A robot's floor plate sits too low for its swivel castors, so each castor needs a support that stands on the floor plate and holds it from above.

Take the swivel axis as datum, with z from the ground. The steel floor plate's top is at z 43, and it has a hole of 146 mm diameter round the axis. At the two rear castors this hole is open to the rear, as the plate ends 66 mm behind the axis. The castor's mounting plate is 78 mm square; its upper face must sit at z 104. It has four holes for M6 on a 60 mm square, and is fitted from below. While it swivels, the castor sweeps a radius of 67 mm.

The wheel touches the ground 28 mm off the axis, in any direction, and brings up to 1.2 kN. Floors may be wet. We need 200 a year.

A bridge with two legs spans the hole and leaves the castor free to turn. I bend it from one strip of S235, 6 mm thick and 90 mm wide, which welds to the floor plate.

The legs' inner faces are 154 mm apart. They land 4 mm outside the hole's edge and clear the sweeping wheel by 10 mm. At the rear castors they must stand left and right of the axis, as there is no plate behind it to weld to. The top's underside is at z 104, where the castor's plate bears. Four M6 threads go through the full 6 mm, so no nuts are needed above. Against wet floors, the bridge is painted together with the floor plate after welding, with its threads plugged.

With the wheel turned toward one leg, that leg takes 1,200 × 108/160 = 810 N. At the screw row, 50 mm from the leg, the moment is 40 N m. Less two holes, the section is 78 × 6 mm, so the stress is 40,500/468 = 87 MPa, well below the yield of 235 MPa. The bends have an inner radius of 6 mm, equal to the thickness.

The model, in build123d:

```python
"""Caster bridge."""

from collections import namedtuple
from math import atan2, copysign, cos, degrees, dist, pi, radians, sin, tan
from build123d import *

PITCH = {3: 0.5, 4: 0.7, 5: 0.8, 6: 1, 8: 1.25, 10: 1.5, 14: 1}  # M14 is the fine thread
TAP_DRILL = {3: 2.5, 4: 3.3, 5: 4.2, 6: 5, 8: 6.8, 10: 8.5, 14: 13}
G18, G18_PITCH, G18_DRILL = 9.728, 0.907, 8.8  # ISO 228 G1/8
FLOOR_Z = 37
FLOOR_T = 6
FLOOR_TOP = FLOOR_Z + FLOOR_T
CASTER_H = 104
CASTER_HOLES = 60
CASTER_ROOM = 146
BRIDGE_T = 6
BRIDGE_W = 90
Bore = namedtuple("Bore", "at along d depth tap sink ream through", defaults=(False, 0, False, True))
DOWN = (0, 0, -1)


def cut(*solids):
    add(list(solids), mode=Mode.SUBTRACT)


def core_drill(hole):
    """The drill's diameter, and how deep its full diameter goes."""
    if not hole.tap:
        return hole.d, hole.depth
    core, pitch = (G18_DRILL, G18_PITCH) if hole.d == G18 else (TAP_DRILL[hole.d], PITCH[hole.d])
    return core, hole.depth + (0 if hole.through else 2 * pitch)


def drill(holes):
    """Cuts holes; a blind one ends in the drill's point."""
    tools = []
    for h in holes:
        core, deep = core_drill(h)
        mouth = [(h.sink / 2, -1), (h.sink / 2, 0), (h.d / 2, (h.sink - h.d) / 2)] if h.sink else [(h.d / 2, -1)]
        step = [(core / 2, h.depth), (core / 2, deep)] if deep > h.depth else []
        points = [(0, -1), *mouth, (h.d / 2, h.depth), *step, (0, deep + (0 if h.through else 0.3 * core))]
        tools.append(Plane(h.at, z_dir=h.along) * Solid.revolve(Face(Wire.make_polygon([(r, 0, z) for r, z in points])), 360, Axis.Z))
    cut(*tools)


def rounded_path(points, radius):
    """The middle line of a bent sheet, as (start, heading, steps); a step is a length, or (radius, angle to the left)."""
    ways = [atan2(b[1] - a[1], b[0] - a[0]) for a, b in zip(points, points[1:])]
    turns = [(b - a + pi) % (2 * pi) - pi for a, b in zip(ways, ways[1:])]
    backs = [0, *(radius * tan(abs(t) / 2) for t in turns), 0]
    steps = []
    for k, (a, b) in enumerate(zip(points, points[1:])):
        steps += [dist(a, b) - backs[k] - backs[k + 1], *([(radius, degrees(turns[k]))] if k < len(turns) else [])]
    return points[0], degrees(ways[0]), steps


def walk(path):
    """Each step of a path with the point and heading at its start, and last of all its end."""
    (x, y), heading, steps = path
    for step in (*steps, None):
        yield (x, y), heading, step
        h = radians(heading)
        if isinstance(step, tuple):
            r, e = copysign(step[0], step[1]), h + radians(step[1])
            x, y, heading = x + r * (sin(e) - sin(h)), y - r * (cos(e) - cos(h)), heading + step[1]
        elif step:
            x, y = x + step * cos(h), y + step * sin(h)


def bent_section(path, thick, plane):
    stops = list(walk(path))
    with BuildSketch(plane) as sketch:
        with BuildLine():
            rails = [[Vector(p) + Vector(-sin(radians(h)), cos(radians(h))) * side * thick / 2 for p, h, _ in stops] for side in (1, -1)]
            for rail in rails:
                for a, b, (_, h, step) in zip(rail, rail[1:], stops):
                    TangentArc(a, b, tangent=(cos(radians(h)), sin(radians(h)))) if isinstance(step, tuple) else Line(a, b)
            Line(rails[0][0], rails[1][0])
            Line(rails[0][-1], rails[1][-1])
        make_face()
    return sketch.sketch


Bent = namedtuple("Bent", "path thick plane")


def bent(points, thick, radius, plane):
    return Bent(rounded_path(points, radius + thick / 2), thick, plane)


def fold(sheet, half_length):
    extrude(bent_section(*sheet), half_length, both=True)


def mirrored(points):
    """An outline from its +x half."""
    return [*points, *[(-x, y) for x, y in points[::-1] if x]]


def corners(w, h):
    return [(i * w / 2, j * h / 2) for i in (-1, 1) for j in (-1, 1)]


BRIDGE = bent(mirrored([(CASTER_ROOM / 2 + 7, FLOOR_TOP), (CASTER_ROOM / 2 + 7, CASTER_H + BRIDGE_T / 2)]), BRIDGE_T, 6, Plane.YZ)
BRIDGE_THREADS = [Bore((*p, CASTER_H + BRIDGE_T), DOWN, 6, BRIDGE_T, True) for p in corners(CASTER_HOLES, CASTER_HOLES)]

with BuildPart() as part:
    fold(BRIDGE, BRIDGE_W / 2)
    drill(BRIDGE_THREADS)

result = part.part
```
